- A straight waveguide section in which three movable metal stubs cancel reflected power. It passes 6 kW at 2.45 GHz.
- The bore is WR340, 86.36 × 43.18 mm, with the broad walls level. The section is 227 mm long and has a bolted WR340 flange joint at each end.
- The stubs enter from below on the guide's centre line, at 87, 125 and 163 mm from the inlet end. Each is 18 mm in diameter and rises up to 25 mm above the guide's floor. A groove round each stub, below the floor, is a choke for microwaves.
- A separate holder, 126 × 50 mm, is joined to the underside and carries the barrels that guide the stubs. They must not rub on the tube.
- The operator turns the stubs by hand while the power is on.
- Room air. Twenty are made each year.

Three holes in the floor are all that sets this section apart from plain waveguide, so I start from extruded WR340 tube, which already has the right bore. It is sawn a little long, and the holes are milled in one clamping so that their spacing matches the stub holder's.

Each hole is 19 mm for an 18 mm stub. The barrels in the holder do the guiding, and 0.5 mm all round keeps a stub from scraping if the parts shift slightly in brazing. The gap alone would let microwaves out towards the operator's hand. The stub's choke groove and its close-fitting barrel have to hold them back. As drawn, the barrel fails to do so at the top of the stroke: its close bore starts 5 + 41 − 10 = 36 mm below the guide's floor, and the stub's thick part, 60 mm long, then reaches only 60 − 25 = 35 mm down. The thick part and the barrel must each be made 10 mm longer at the lower end, which keeps 45 − 36 = 9 mm of stub in the bore. The knobs are then checked with a leakage meter, at low power first, with the stubs at several heights from flush to the full 25 mm. They are turned between readings with the power off, and nobody turns them under power until every height has passed. Neighbouring holes are 38 mm apart and leave 38 − 19 = 19 mm of floor between them. The roof stays whole; a fully raised stub ends 43.18 − 25 = 18 mm below it.

The wall is 5 mm, and the flat underside, about 86 mm wide, gives the 50 mm holder a full face to braze to. The flanges are brazed on as well. The ends are faced after that, so that both joints close flat.

CAD program (OpenSCAD, mm):

```openscad
// Tuner tube. It stands on its inlet end, z = 0, with the guide's floor towards -y.

$fn = 96;

WR340 = [86.36, 43.18];
TUBE_340 = [96.36, 53.18, 5];
TUNER_X = -85;
TRANSITION_X = 142;
STUB_X = 40;
STUB_PITCH = 38;
STUB_D = 18;
eps = 0.01;

module guide_tube(outside, bore, length) {
    r = outside[2];
    difference() {
        linear_extrude(length)
            offset(r = r)
                square([outside[0] - 2 * r, outside[1] - 2 * r], center = true);
        translate([0, 0, -eps])
            linear_extrude(length + 2 * eps)
                square(bore, center = true);
    }
}

STUBS = [for (k = [-1, 0, 1]) STUB_X + k * STUB_PITCH];

difference() {
    guide_tube(TUBE_340, WR340, TRANSITION_X - TUNER_X);
    for (x = STUBS)
        translate([0, 0, x - TUNER_X])
            rotate([90, 0, 0])
                cylinder(d = STUB_D + 1, h = TUBE_340[1]);
}
```
